When a servo motor is closed, its three phases plug themselves in. This contact is the fixed half, one for each phase, so 180,000 a year.

Heights are from the top of the stator's connection board:
- The board is 1.6 thick, with a plated hole 1.1 across for solder.
- Potting resin then covers the board, 1.6 deep.
- A fork slides on from above. It grips a tab 0.6 thick, first at height 6.75; its slot ends at 10.05.
- Plastic ribs beside the fork stand 1.8 apart.
- 2.4 A continuous, 9.3 A peak, at about 120 C.
- It must stand upright for soldering and not pull out when the fork is drawn off.

A flat tab does all of this, with a jig to keep it upright for soldering, so I blank it from 0.6 mm phosphor bronze, the thickness the fork grips. It is silver-plated for a steady contact.

The tab is 1.1 wide, which leaves 0.35 to the ribs on each side. Its section of 0.66 mm2 carries 3.6 A/mm2 at rated current. It ends at height 8.7, 1.95 past the fork's grip and 1.35 short of the slot's end, so stacked tolerances neither lose the contact nor jam it. The tip is tapered in width, to enter between the ribs.

The tail is 0.7 wide and 0.92 across its corners. Plated holes are commonly held to 0.1 either way, and one of 1.0 still takes it with 0.08 to spare. A tail 0.9 wide is 1.08 across its corners, and such a hole would stop it by 0.08. The narrower tail has 0.25 of play across its thickness in a 1.1 hole, enough for the tab to lean about 9 degrees and stand 1 mm off where the fork grips. So a jig holds the three tabs upright until the solder has set. At 1.8 long it shows 0.2 below the board for solder. A shoulder 1.6 wide and 0.8 high stands on the board. With 0.8 of resin over it, it also takes the pull when the fork comes off. The model below doesn't include the jig.

CAD program (CadQuery, mm):

```python
"""Phase terminal."""

import cadquery as cq

FRAME_AT = 11.5
SPIGOT_L = 2.6
SHEET = 0.35
LAYERS = 88
STACK_L = SHEET * LAYERS  # the die stacks to this length within half a sheet; 0.8 is free behind it
STACK_AT = FRAME_AT + SPIGOT_L + 0.2
LEAD_WALL = (9, 25.8, 5.1)
RING_BOARD_AT = STACK_AT + STACK_L + LEAD_WALL[2]
RING_BOARD_T = 1.6
BLADE_T = 0.6
TERMINAL_W = 1.1
TERMINAL_SHOULDER = (1.6, 0.8)
TERMINAL_TAIL = (0.7, 1.8)  # 0.92 across its corners, to enter a 1.1 hole that is plated down to 1.0
POWER_AT = 60.5


def both_sides(right):
    """A symmetric outline from the corners of its right side."""
    return right + [(-x, y) for x, y in right[::-1]]


def pointed(width, tip):
    """The right side of a flat contact's tip."""
    point = min(width / 4, 0.4)
    return [(width / 2, tip - 1.5 * point), (width / 2 - point, tip)]


def keyed_outline(width, tip, tail, key_from, key_to, key):
    """A flat contact along y with a wider key that the moulding locks in; tail is (wide, long)."""
    return both_sides([(tail[0] / 2, -tail[1]), (tail[0] / 2, key_from), (key / 2, key_from), (key / 2, key_to), (width / 2, key_to), *pointed(width, tip)])


TERMINAL_OUTLINE = keyed_outline(TERMINAL_W, POWER_AT - RING_BOARD_AT - RING_BOARD_T, TERMINAL_TAIL, 0, TERMINAL_SHOULDER[1], TERMINAL_SHOULDER[0])


def stamped(outline, thickness):
    return cq.Workplane("XY").polyline(outline).close().extrude(thickness / 2, both=True)


def make_phase_terminal():
    """A tab that stands out of the resin: three of them are the stator's plug."""
    return stamped(TERMINAL_OUTLINE, BLADE_T)


result = make_phase_terminal()
```
